- Keeps the top shelf of a vacuum drying oven from tipping when it is drawn out loaded. One sits on each side wall.
- Heights are from the top of the shelf's ledge. The shelf's rim ends at 13 mm and must meet its stop at 16 mm. The wall is flat up to 33.5 mm, then curves into the roof.
- The ledges run from 14 to 394 mm behind the chamber's mouth. The shelf is 438 mm deep, and its side stands 0 to 5.3 mm from the wall.
- Load: 9 kg on a shelf of 0.9 kg, drawn 300 mm. Its centre is 76 mm ahead of the ledge and its rear edge 143 mm behind: 97 × 76 / 143 = 52 N upward, shared by both sides. Beyond that the user carries the front.
- The wall is stainless 304, at up to 250 °C, in mild solvent vapours.
- 1,000 a year.

The shelf's rear edge lifts as it is drawn, so the stop has to lie above that edge from where the shelf begins to tip. A plain angle does this. It is 380 mm long, as long as the ledges.

The lip stands 14 mm out from the wall. With the shelf pushed fully to the other side, 14 − 5.3 = 8.7 mm still overlaps it. The other leg is 12 mm and turns upward. Turned down, it would cost 1.2 mm of the shelf's side play at each wall, 2.4 of the 5.3 mm. Upward it ends at 16 + 12 = 28 mm, still on the flat wall, so it can be welded without fitting it to the curve.

It is 1.2 mm stainless 304, laser-cut and folded with a 1.2 mm inside radius. The same steel as the wall welds readily and grows with it. It is passivated with the chamber, because it lies in the vapour.

CAD program (OpenSCAD, mm):

```openscad
// Hold down. Keeps the top shelf from tipping when it is drawn; it lies along x on a wall at z = 0.
// y points up from the underside of the lip, which is 16 mm above the ledge.

$fn = 96;

RAIL_L = 380;
RAIL_T = 1.2;
HOLD_DOWN = [14, 12];

// Points of an arc about centre, from angle a to angle b.
function arc(centre, radius, a, b) =
    let (steps = ceil($fn * abs(b - a) / 360))
    [for (i = [0 : steps])
        let (angle = a + (b - a) * i / steps)
        centre + radius * [cos(angle), sin(angle)]];

// Section of bent sheet: one leg up y, one along x, with the bend at the origin.
module folded(thickness, height, width) {
    bend = [2 * thickness, 2 * thickness];
    polygon(concat(
        [[0, height]],
        arc(bend, 2 * thickness, 180, 270),
        [[width, 0], [width, thickness]],
        arc(bend, thickness, 270, 180),
        [[thickness, height]]
    ));
}

translate([-RAIL_L / 2, 0, 0])
    rotate([90, 0, 90])
        linear_extrude(height = RAIL_L)
            folded(RAIL_T, HOLD_DOWN[0], HOLD_DOWN[1]);
```
